- This part holds an electric press ram to a station's crown plate.
- Crown plate: 50 H7 locating bore and four M8 bolts, 50 mm apart across and 75 mm in height, centred on the ram's axis. The mounting face must lie flat on it.
- Guide sleeve: 49.98 mm, passes through. It reaches 22 mm forward of its collar and must enter the crown plate by 12 mm. The collar, 54 mm across, stands 0.04 mm proud of the body and has to be clamped.
- Body behind: round 70 mm with four flats at 65 mm. It has eight M4 threads, 12 mm deep, on a 61 mm circle, 17.5° either side of each diagonal.
- A jam pulls the body away from the crown plate with 5,280 N.
- Units stand side by side, at most 115 mm wide each.
- Indoors, with dust and some oil. 300 a year.

Milled from C45 flat bar and blackened, with the pilot bore and all holes cut in one set-up so that they agree in position.

- **Thickness, 10 mm:** the sleeve's 22 mm less the 12 mm that enters the crown plate.
- **Bore, 50 H7:** it slides over the sleeve and overlaps the 54 mm collar by 2 mm all round, which clamps it.
- **Eight M4 screws:** each takes 5,280 / 8 = 660 N, or 75 MPa on 8.78 mm². Their counterbores are 4.4 mm deep, so 4 mm heads stay 0.4 mm below the mounting face, with 5.6 mm of steel under them. At 8 mm across, they leave about 1.5 mm to the bore and to the nearest edge.
- **Outline, 65 x 90 mm:** 7.5 mm from each M8 centre to the edges, which leaves 3 mm outside a 9 mm hole. The width equals that of the body, so the flange adds none. The corners are clipped by 5 mm, which leaves 2.6 mm there.

The part in CadQuery (millimetres):

```python
"""Flange."""

import math
import cadquery as cq

MILLED_EDGE = 0.3
CLEAR = {2.5: 2.9, 3: 3.4, 4: 4.5, 5: 5.5, 8: 9}
COUNTERBORE = {2.5: (5, 2.7), 3: (6, 3.2), 4: (8, 4.4), 5: (9.5, 5.4)}
FLANGE_W, FLANGE_H, FLANGE_T, FLANGE_CLIP = 65, 90, 10, 5
MOUNT_DX, MOUNT_DZ = 50, 75  # ISO 273 holes for M8
FLANGE_PCD, FLANGE_SPREAD = 61, 17.5  # screws in pairs about the diagonals
BORE = 50


def on_circle(d, angles):
    return [(d / 2 * math.cos(math.radians(a)), d / 2 * math.sin(math.radians(a))) for a in angles]


DIAGONALS = (45, 135, 225, 315)
FLANGE_SCREWS = on_circle(FLANGE_PCD, [a + s * FLANGE_SPREAD for a in DIAGONALS for s in (-1, 1)])


flange = (
    cq.Workplane("XZ")
    .rect(FLANGE_W, FLANGE_H)
    .extrude(-FLANGE_T)
    .edges("|Y")
    .chamfer(FLANGE_CLIP)
    .faces("<Y")
    .workplane(origin=(0, 0, 0))
    .hole(BORE)
    .faces("<Y")
    .workplane(origin=(0, 0, 0))
    .rarray(MOUNT_DX, MOUNT_DZ, 2, 2)
    .hole(CLEAR[8])
    .faces("|Y")
    .edges()
    .chamfer(MILLED_EDGE)
    .faces("<Y")
    .workplane(origin=(0, 0, 0))
    .pushPoints(FLANGE_SCREWS)
    .cboreHole(CLEAR[4], *COUNTERBORE[4])
)

result = flange
```
